The rear housing of a robot's 10.1 inch touchscreen; 300 a year, indoors. The datum is the centre of the glass, which leans back 25 degrees. A front frame, 274 x 184 mm with 22 mm corners, meets the part 6 mm behind the glass, and its M3 bosses end 22 mm behind at 123 across and 75 up and down. A steel mast, its rear face 48 mm behind the glass, has 5 mm holes 35 to each side and 59 below, and 25 and 70 to each side and 31 above. The column, 200 x 44 mm with a light 3 mm proud along each side, ends level, 99 mm under the datum, its back 40 mm behind it. A 16 mm emergency stop on top, 78 mm to one side, is struck with perhaps 200 N. A 12 x 4.5 mm USB socket sits in the opposite side.

The shell needs bosses, ribs and a seat that fits the column, all in one skin, so it is injection-moulded in ABS with 2.5 mm walls. A slab 50 mm deep, front frame included, surrounds the screen; a wedge behind it runs down to the column and hides the mast. Walls have 1 degree of draft, and two slides form the holes for stop button and socket.

Six bosses meet the mast and take M4 inserts, so the steel carries the head and not the column's edge. The lower two are long and are cored out, which avoids a thick lump of plastic. Four wells let M3 screws reach the front frame from behind.

A blow on the stop button would flex the top wall. A rib on each side of the hole, 16 mm from its axis, deepens toward the back wall and carries the blow into it. The ribs are at most 1.7 mm thick, to keep sink marks off the outside.

The model, in CadQuery:

```python
"""Head shell. The origin is the centre of the glass, with y up along the glass and z out of it.

The column, the wedge and the mast are given in the robot's upright frame, with z up from the floor and the screen facing -y; TO_HEAD brings them to the glass.
Left is the robot's left, +x: the right of someone who faces the screen.
"""

import math
import cadquery as cq

SIDES = (1, -1)  # left, right
CLEAR = {3: 3.4, 4: 4.5, 5: 5.5, 6: 6.6, 8: 9, 10: 11}  # ISO 273 clearance holes
INSIDE_R, ROOT_R = 1.5, 0.8  # in mouldings: where walls meet, and at the roots of bosses and ribs


def both(*points):
    """The points on the left, then their mirror images on the right."""
    return [(side * x, y) for side in SIDES for x, y in points]


def grid(wide, long, x=0, y=0):
    return [(x + i * wide / 2, y + j * long / 2) for i in SIDES for j in SIDES]


def tan(degrees):
    return math.tan(math.radians(degrees))


SURROUND_PLAN = (464, 706, 88, 3500, 1500, -3)
COLUMN_W, COLUMN_BACK, COLUMN_FRONT, COLUMN_R, COLUMN_WALL = 200, -311, -355, 13, 2.5
COLUMN_TOP = 1048
LIGHT_PROUD = 3
HEAD_W, HEAD_H, HEAD_D, HEAD_R, HEAD_LEAN, HEAD_WALL = 274, 184, 50, 22, 25, 2.5
SCREEN = cq.Location((0, -351, 1147), (1, 0, 0), 90 - HEAD_LEAN)
BEZEL_D = 6
WEDGE_TOP, WEDGE_LEAN, WEDGE_W = 1197, 14, 252
MOULD_DRAFT, SCREW_WELL, MOUTH_INSET = 1, 6.5, COLUMN_WALL + 0.5
HEAD_SCREWS, HEAD_BOSS = grid(246, 150), 22
MAST_T = 5
MAST_Y = -341.5
MAST = cq.Location((0, MAST_Y, COLUMN_TOP + MAST_T), (1, 0, 0), 90 - HEAD_LEAN)
MAST_SCREWS = both((35, 22)) + both((25, 112), (70, 112))
STOP_X, STOP_DEPTH, STOP_HOLE = 78, 31, 16  # IEC 60947-5-1 hole of 16
USB_AT, USB_SIZE = (42, 13), (12, 4.5)


def copies(places, solid):
    return cq.Compound.makeCompound([solid.moved(cq.Location((x, y, 0))) for x, y in places])


def rounds(places, d, low, high):
    """A round boss or bore from low to high along z at each place."""
    return copies(places, cq.Solid.makeCylinder(d / 2, high - low, cq.Vector(0, 0, low)))


def drafted(places, d, tip, root):
    """A moulded boss or well of diameter d at its tip, wider toward its root, at each place."""
    radii = d / 2, d / 2 + abs(root - tip) * tan(MOULD_DRAFT)
    bottom, top = radii[::1 if root > tip else -1]
    return copies(places, cq.Solid.makeCone(bottom, top, abs(root - tip), cq.Vector(0, 0, min(tip, root))))


def cut_with_roots(body, tool):
    """The body less the tool, with a fillet along the new edges where their faces meet."""
    old = cq.Compound.makeCompound([*body.edges().vals(), *tool.Edges()])

    def is_new(edge):
        middle = cq.Vertex.makeVertex(*edge.positionAt(0.5).toTuple())
        return old.distance(middle) > 1e-3

    return body.cut(tool).edges().filter(is_new).fillet(ROOT_R)


def column(inset, top, depth):
    """A flat back, two short sides, and a front that is bowed to a radius of about 1500."""
    x, back, front = COLUMN_W / 2 - inset, COLUMN_BACK - inset, COLUMN_FRONT + inset
    edge = front + x ** 2 / (2 * SURROUND_PLAN[4])
    return (
        cq.Workplane("XY", origin=(0, 0, top))
        .moveTo(x, edge)
        .lineTo(x, back)
        .lineTo(-x, back)
        .lineTo(-x, edge)
        .threePointArc((0, front), (x, edge))
        .close()
        .extrude(-depth)
        .edges("|Z").edges("<Y").fillet(COLUMN_R - inset)
        .edges("|Z").edges(">Y").fillet(3.5 - inset)
    )


STOP_SEAT, USB_SEAT = (
    cq.Location((0, 0, 0), (0, 0, 1), turn)
    * cq.Location((0, half, -BEZEL_D), (1, 0, 0), -90 - MOULD_DRAFT)
    * cq.Location((along, deep - BEZEL_D, 0))
    for turn, half, along, deep in ((0, HEAD_H / 2, STOP_X, STOP_DEPTH), (90, HEAD_W / 2, *USB_AT))
)
TO_HEAD = SCREEN.inverse


def head_body(wall=0):
    """The slab round the screen at z = 0, and the wedge behind it that stands on the column; with a wall, the room within."""
    sections = []
    for z, wide in ((COLUMN_TOP, COLUMN_W + 2 * LIGHT_PROUD), (WEDGE_TOP, WEDGE_W)):
        back = COLUMN_BACK + (z - COLUMN_TOP) * tan(WEDGE_LEAN) - wall
        section = cq.Sketch().rect(wide - 2 * wall, 35 - wall).vertices(">Y").fillet(4 - wall)
        sections.append(section.moved(cq.Location((0, back - (35 - wall) / 2, z))))
    wedge = cq.Workplane("XY").placeSketch(*sections).loft(ruled=True)

    outline = cq.Sketch().rect(HEAD_W - 2 * wall, HEAD_H - 2 * wall).vertices().fillet(HEAD_R - wall)
    body = (
        cq.Workplane("XY", origin=(0, 0, -BEZEL_D))
        .placeSketch(outline)
        .extrude(BEZEL_D + wall - HEAD_D, taper=MOULD_DRAFT)
        .faces("<Z").edges().fillet(6 - wall)
        .union(wedge.val().moved(TO_HEAD))
    )
    return (
        body.edges()
        .filter(lambda e: e.geomType() == "BSPLINE" and abs(e.Center().z - (wall - HEAD_D)) < 0.01)
        .fillet(wall or INSIDE_R)
    )


def side_openings(out):
    """The holes for the stop button and the USB socket, carried on so far out of the shell."""
    stop = (
        cq.Workplane(cq.Plane(STOP_SEAT))
        .workplane(offset=out)
        .circle((STOP_HOLE + 0.4) / 2)
        .extrude(-HEAD_WALL - 1 - out)
    )
    usb = (
        cq.Workplane(cq.Plane(USB_SEAT))
        .workplane(offset=out)
        .slot2D(USB_SIZE[0] + 0.4, USB_SIZE[1] + 0.4)
        .extrude(-HEAD_WALL - 1 - out)
    )
    return stop, usb


room = cut_with_roots(head_body(HEAD_WALL), drafted(HEAD_SCREWS, 11, -HEAD_BOSS, -HEAD_D - 10))
for side in SIDES:  # ribs that take a blow on the stop button
    rib = (
        cq.Workplane("XY", origin=(STOP_X + side * STOP_HOLE, HEAD_H / 2 - HEAD_WALL, -14))
        .rect(1, 8)
        .workplane(offset=14 - HEAD_D - 2)
        .rect(1.7, 56)
        .loft(ruled=True)
    )
    room = cut_with_roots(room, rib.val())
mast_place = TO_HEAD * MAST
room = cut_with_roots(room, drafted(MAST_SCREWS, 9.5, 0, -30).moved(mast_place))
room = room.union(rounds(MAST_SCREWS, 5, -7, 0).moved(mast_place))
room = room.union(drafted(MAST_SCREWS[:2], 4.2, -24.5, -6).moved(mast_place))

part = head_body().cut(room)
for inset, top in ((-1.8, COLUMN_TOP), (MOUTH_INSET, COLUMN_TOP + 4)):  # the column's seat, and its mouth
    part = part.cut(column(inset, top, 20).val().moved(TO_HEAD))
part = part.cut(drafted(HEAD_SCREWS, SCREW_WELL, -HEAD_BOSS - 3, -HEAD_D - 10))
part = part.cut(rounds(HEAD_SCREWS, CLEAR[3], -HEAD_D, 0))
for opening in side_openings(1):
    part = part.cut(opening)

result = part
```
